This cover closes a robot's base and hides the electronics between base and body; x runs ahead from the drive axle, z up from the floor. It meets a 3 mm shell, 388 x 372 mm at its rim, which ends at z 153 but drops to z 126 ahead of x 102 to 120, and it rests on a deck at z 155 with M4 threads at (38, ±120), (-138, ±85), (85, ±120) and (145, ±85). A 60 mm laser scanner stands on the deck at (108, 0) and needs a free view ahead above z 168; a motor driver reaches forward to x 48, its warm air must leave at the back, and the body's floor begins at z 191. The drive tyres rise to z 148 under two notches in the deck's sides, 84 mm long about x 0, which run from its edges at y ±168 in to y ±129.5. Across the front it carries a light strip behind a lens 1.5 mm thick, from z 135 to 153. Visitors see it closely; 400 a year.

Lid, neck and front fascia in one piece leave no seams between them, and moulded black ABS needs no paint.

The lid ends at z 162 with a rounded edge, and a 62 mm hole lets the scanner through. The neck starts at x 56, just ahead of the driver and clear of the scanner, and rises to z 190, 1 mm short of the body. Fifteen upright slots in its back, each 18 x 4 mm, let the warm air out.

At the rim, except on its step, a tongue 1.4 mm thick and nearly 3 mm deep laps inside the shell, so the 0.6 mm seam shows no gap there. The fascia has a recess for the lens, with windows behind it, and an inner rib for the light strip.

The mould opens upward. Only the lens seat and the vents need slides, one ahead and one behind. Screw holes of 5 mm allow for shrinkage between distant M4 threads.

CAD program (build123d, mm):

```python
"""Base top. Lid, neck and fascia are one moulding. Its rim laps inside the white shell."""

import math
from build123d import *

WALL, DRAFT, RIB_T, RIB_DRAFT = 3, 1, 2, 0.6  # the covers are injection-moulded ABS
SEAM = 0.6
BASE_L, BASE_W, BOW_R, CORNER_R = 400, 384, 300, 80
SIDE_Z = 37
FASCIA_Z = 126
RIM_Z = 153
TOP_Z = 162
TUMBLE = 6  # the base is this much narrower all round at its rim
STEP_X0, STEP_X1 = 102, 120  # where the shell's rim steps down toward the front
LAP_T, LAP_DEEP, LAP_ENDS = 1.4, 3, (97, 123)  # covers meet in half laps: each keeps so much of its wall, for so far
TOP_EDGE = [(157, 0.2), (159.5, 1.5), (161, 4.5), (TOP_Z, 10)]  # z, inset of the top's round edge
STRIP_Z0, STRIP_Z1, STRIP_X0, STRIP_X1 = 135, 153, 124, 135
NECK_INSET, NECK_FRONT_X, NECK_TOP_Z, NECK_R = 34, 56, 190, 20
LED_RIB_INSET, MULLION_YS = 17.5, (-110, -40, 40, 110)  # behind the lens
PLATE_T = 4
LOOSE_M4 = 5


def both(*points):
    """Each point of the plan on the right and on the left."""
    return [(x, s * y) for x, y in points for s in (-1, 1)]


DECK_Z = 151
DECK_TOP = DECK_Z + PLATE_T
TOWER_BORE = 9
TOP_SCREWS, FASCIA_SCREWS = both((38, 120), (-138, 85)), both((85, 120), (145, 85))
LUG_W = 14
SCANNER_X = 108
SCANNER_D = 60
SIDES = (-1, 1)  # right, left


def block(x0, x1, y0, y1, z0, z1):
    return Solid.make_box(abs(x1 - x0), abs(y1 - y0), abs(z1 - z0), Plane((min(x0, x1), min(y0, y1), min(z0, z1))))


def rod(d, start, way, length):
    return Solid.make_cylinder(d / 2, length, Plane(start, z_dir=way))


def slope(degrees):
    return math.tan(math.radians(degrees))


def cone(d, start, way, length, draft=DRAFT):
    """A boss or a core pin, which narrows from its start; a negative draft widens it."""
    return Solid.make_cone(d / 2, d / 2 - length * slope(draft), length, Plane(start, z_dir=way))


def oval(length, width, z=0, turn=0):
    with BuildSketch() as outline:
        SlotOverall(length, width, rotation=turn)
    return Pos(0, 0, z) * outline.face()


def slot(length, width, z0, z1, turn=0):
    return Solid.extrude(oval(length, width, z0, turn), (0, 0, z1 - z0))


def across(points, half=300):
    """A side view (x, z), drawn out across the robot."""
    return Solid.extrude(Face(Wire.make_polygon([(x, -half, z) for x, z in points])), (0, 2 * half, 0))


def bowed(half, ahead, behind, bow, corner):
    """An outline with flat sides at y = +-half, bowed ends that reach to x = ahead and -behind, and round corners."""
    turn, edges = math.asin((half - corner) / (bow - corner)), []
    for s, reach in ((1, ahead), (-1, behind)):
        x = reach - bow + (bow - corner) * math.cos(turn)
        arc = [(x + corner * math.cos(a), half - corner + corner * math.sin(a)) for a in (math.pi / 2, (math.pi / 2 + turn) / 2, turn)]
        points = [Vector(s * x, s * y) for x, y in [*((x, -y) for x, y in arc), (reach, 0), *arc[::-1]]]
        edges.append([Edge.make_three_point_arc(*points[k:k + 3]) for k in (0, 2, 4)])
    front, rear = edges
    return Face(Wire([*front, Edge.make_line(front[-1] @ 1, rear[0] @ 0), *rear, Edge.make_line(rear[-1] @ 1, front[0] @ 0)]))


def base_plan(inset):
    return bowed(BASE_W / 2 - inset, BASE_L / 2 - inset, BASE_L / 2 - inset, BOW_R - inset, CORNER_R - inset)


def base_form(*rows):
    """The base's plan through rows of (z, inset)."""
    return Solid.make_loft([Pos(0, 0, z) * base_plan(inset).outer_wire() for z, inset in rows], ruled=True)


def tumble(z):
    return TUMBLE * (z - SIDE_Z) / (RIM_Z - SIDE_Z)


def pins(d, points, z0, z1):
    """Upright cylinders at points of the plan."""
    return [rod(d, (x, y, z0), (0, 0, 1), z1 - z0) for x, y in points]


def brow_line(gap):
    """The top of the white shell seen from the side, so far above the seam."""
    return [(300, FASCIA_Z + gap), (STEP_X1 + gap, FASCIA_Z + gap), (STEP_X0 + gap, RIM_Z + gap), (-300, RIM_Z + gap)]


def under(line):
    return across([*line, (line[-1][0], -100), (line[0][0], -100)])


def inside_base(depth):
    return base_form((0, tumble(0) + depth), (TOP_Z + 10, tumble(TOP_Z + 10) + depth))


def brow_laps(depth, past=0):
    """The half lap between shell and top, behind the step and ahead of it: what lies so deep under the face there. It stands upright, and reaches so far past the top's tongues."""
    return [base_form(*((z + dz, tumble(z) + depth - dz * slope(RIB_DRAFT)) for dz in (-LAP_DEEP, 1))) & block(x0 - past, x1 + past, -300, 300, 0, 200)
            for z, x0, x1 in ((RIM_Z, -300, LAP_ENDS[0]), (FASCIA_Z, LAP_ENDS[1], 300))]


def neck_plan(depth):
    with BuildSketch() as plan:
        add(base_plan(NECK_INSET + depth))
        with Locations((NECK_FRONT_X - depth, 0)):
            Rectangle(BASE_L, BASE_L, align=(Align.MIN, Align.CENTER), mode=Mode.SUBTRACT)
        fillet(plan.vertices().group_by(Axis.X)[-1], NECK_R - depth)
    return plan.face()


def neck_form(*rows):
    """The neck's plan through rows of (z, depth)."""
    return Solid.make_loft([Pos(0, 0, z) * neck_plan(depth).outer_wire() for z, depth in rows], ruled=True)


def led_rib_form(grow, z0, z1):
    """The base's plan at the front of the LED strip's rib, or so much larger."""
    return base_form(*((z, LED_RIB_INSET - grow + (TOP_Z - z) * slope(RIB_DRAFT)) for z in (z0, z1)))


def strip_outline(grow):
    return across([(STRIP_X1 - grow, STRIP_Z0 - grow), (300, STRIP_Z0 - grow), (300, STRIP_Z1 + grow), (STRIP_X0 - grow, STRIP_Z1 + grow)])


def strip_cuts():
    """The seat of the lens, and the windows behind it."""
    mullions = [block(0, 400, y - 1.5, y + 1.5, 0, 200) for y in MULLION_YS]
    return [strip_outline(0.2) - inside_base(WALL / 2), strip_outline(-2.5) - inside_base(WALL + 0.5) - mullions]


def neck_vents(reach=5):
    """At the back of the neck."""
    back = Plane.YZ.offset(NECK_INSET - BASE_L / 2).location
    return [back * Pos(9 * k, 176) * slot(18, 4, -reach, 14, 90) for k in range(-7, 8)]


def tyre_notches(grow=0):
    """The tyres rise toward the neck's foot."""
    top = TOP_Z - WALL + grow
    return [Pos(0, s * 160) * across([(-42 - grow, DECK_Z), (42 + grow, DECK_Z), (40 + grow, top), (-40 - grow, top)], 15) for s in SIDES]


outer = base_form((FASCIA_Z - 5, tumble(FASCIA_Z - 5)), *((z, tumble(z) + inset) for z, inset in TOP_EDGE))
inner = base_form((FASCIA_Z - 6, tumble(FASCIA_Z - 6) + WALL), (RIM_Z + 3, TUMBLE + WALL + 0.2), (TOP_Z - WALL, TUMBLE + 8))
middle, neck_draft, rib_draft = TOP_Z - WALL / 2, (NECK_TOP_Z - DECK_TOP) * slope(RIB_DRAFT * 1.25), (TOP_Z - STRIP_Z0) * slope(RIB_DRAFT)
rib = led_rib_form(0, STRIP_Z0, middle) - base_form((STRIP_Z0 - 1, LED_RIB_INSET + RIB_T - rib_draft), (TOP_Z, LED_RIB_INSET + RIB_T))
with BuildPart() as top:
    add(outer - inner - under(brow_line(SEAM - LAP_DEEP)))
    add(under(brow_line(SEAM / 2)) - brow_laps(WALL - LAP_T), mode=Mode.SUBTRACT)
    add(neck_form((DECK_TOP, 0.1), (middle, 0), (NECK_TOP_Z, neck_draft)))
    fillet([edge for face in top.faces().filter_by(Plane.XY) for wire in face.inner_wires() for edge in wire.edges() if edge.center().Z > DECK_TOP], WALL / 2)
    add(neck_form((DECK_TOP, WALL), (NECK_TOP_Z, WALL - neck_draft)), mode=Mode.SUBTRACT)
    room = Solid.extrude(Pos(0, 0, DECK_TOP) * neck_plan(WALL / 2), (0, 0, 10))
    for x, y in TOP_SCREWS:
        add(block(x - math.copysign(LUG_W / 2, x), x + math.copysign(30, x), y - LUG_W / 2, y + LUG_W / 2, DECK_TOP, DECK_TOP + 2) & room)
    add(rib & across([(STRIP_X0 + 1, STRIP_Z0), (300, STRIP_Z0), (300, TOP_Z), (STRIP_X0, TOP_Z)]))  # it carries the LED strip
    add([cone(LUG_W - 1, (x, y, DECK_TOP), (0, 0, 1), middle - DECK_TOP, -DRAFT) for x, y in FASCIA_SCREWS])
    add([cone(TOWER_BORE, (x, y, DECK_TOP + 2), (0, 0, 1), 10, -DRAFT) for x, y in FASCIA_SCREWS], mode=Mode.SUBTRACT)
    add(pins(LOOSE_M4, TOP_SCREWS + FASCIA_SCREWS, DECK_Z, TOP_Z) + pins(SCANNER_D + 2, [(SCANNER_X, 0)], DECK_TOP, TOP_Z), mode=Mode.SUBTRACT)
    add(tyre_notches() + strip_cuts() + neck_vents(), mode=Mode.SUBTRACT)

result = top.part
```
